Background: under a 450 °C hot plate lies a thin steel spill tray, and under that a steel pan above the electrics. The space between tray and pan is to be filled with heat insulation.

From the centre of the pan's floor:
- Pan inside 219.6 mm square, with a 1.2 mm fold radius at the floor.
- Tray underside at 20.5 mm; it stands on its own tubes and must not press on the insulation.
- Tubes of 12.7 mm pass at (±91, ±91), (-10, 45), (20, 58), (20, -58), (40, -58) and (78, -40), and one of 44.45 mm at the centre. They move slightly as they heat.
- Used in a clean room: no loose fibres.
- It is laid in by hand before the tray.
- Annual need: 200.

Ceramic fibre board stands the heat and can be routed flat in one set-up, with through holes only. A sealing coat on the faces and edges binds the fibres.

The board is 20 mm thick, which leaves the tray 0.5 mm of play. Taking 0.1 W/m·K, it passes about 0.1 x 0.0433 / 0.02 = 0.22 W for each kelvin between tray and pan.

At 216 mm square it has 1.8 mm to each pan wall. Its lower edge therefore lies on the flat floor, inside the 1.2 mm fold radius, and it drops in without force. The holes are 2.5 mm larger than their tubes, 15.2 and 46.95 mm. The tubes can shift as they warm without rubbing the seal off the edges. The corners are rounded to 4 mm.

CAD program (CadQuery, mm):

```python
"""Insulation."""

import cadquery as cq

PLATE_SCREWS = 182
SENSORS, TERMINALS, EARTH_ROD = [(-10, 45), (20, 58)], [(20, -58), (40, -58)], (78, -40)
SLEEVE_D = 12.7
CHIMNEY_D = 44.45
BOARD_W = 216
BOARD_H = 20
BOARD_CLEAR = 2.5


def corners(length, width):
    return [(a * length / 2, b * width / 2) for a in (-1, 1) for b in (-1, 1)]


POSTS = corners(PLATE_SCREWS, PLATE_SCREWS)
SLEEVES = [*POSTS, *SENSORS, *TERMINALS, EARTH_ROD]

result = (
    cq.Workplane("XY")
    .box(BOARD_W, BOARD_W, BOARD_H, centered=(True, True, False))
    .edges("|Z")
    .fillet(4)
    .faces(">Z")
    .workplane(origin=(0, 0, BOARD_H))
    .pushPoints(SLEEVES)
    .hole(SLEEVE_D + BOARD_CLEAR)
    .pushPoints([(0, 0)])
    .hole(CHIMNEY_D + BOARD_CLEAR)
)
```
